- Permanent rating label for a mains-powered laboratory dispenser. It names maker, type and serial number, and states 100 to 240 V and 100 VA.
- Text: up to eight lines at 5 mm spacing, the longest 60 mm.
- It lies on a flat, painted steel wall beside the mains inlet. The free field is 93 mm wide and 49 mm high, between screw heads left and right, a bend below and the edge of a cover's window above.
- The wall is wiped with water, detergent and 70% ethanol, and cables brush past it.
- It must stay legible and in place for the instrument's life, at 10 to 40 °C.
- Quantity: 300 a year.

Eight lines at 5 mm need 40 mm, and the longest line needs 60 mm. With margins of 2 mm above and below and 4 mm at each side, the label becomes 68 × 44 mm. That leaves 25 mm of the free field's width and 5 mm of its height for placing it.

It is white PET film with a clear PET laminate over the print and adhesive on its back, 0.2 mm thick in all. PET withstands the water, detergent and ethanol used for wiping, where paper would soak and tear. The label is thin enough that a passing cable finds little edge to catch.

Bare film would not last: ethanol can wipe ordinary ink off PET, and nothing would hold the film to the wall. The laminate keeps cloth and ethanol off the print, and the adhesive is a permanent acrylic for painted steel. The 0.2 mm is made up of 0.1 mm of white film, 0.05 mm of laminate and 0.05 mm of adhesive. The serial number has to be printed with the rest, before the laminate goes on, and the wall is wiped free of grease and dried before the label is pressed on.

The corners are rounded to 3 mm, since a sharp corner is the first place to lift when a cloth rubs over it. A plain outline like this is laser-cut, which needs no die at 300 a year.

The model, in FreeCAD:

```python
"""Rating label."""

import FreeCAD as App
import Part
from FreeCAD import Vector

LABELS = {"Rating label": (68, 44, 3), "Serial label": (49, 7.5, 0.5), "USB label": (22, 6, 0.5), "Lamp label": (23, 14, 2)}
name = "Rating label"

w, l, corner = LABELS[name]
thickness = 0.2  # white film 0.1, clear laminate 0.05, adhesive 0.05

label = Part.makeBox(w, l, thickness, Vector(-w / 2, -l / 2, 0))
upright = [e for e in label.Edges if abs(e.CenterOfMass.z - thickness / 2) < 0.01]
result = label.makeFillet(corner, upright)
Part.show(result)
```
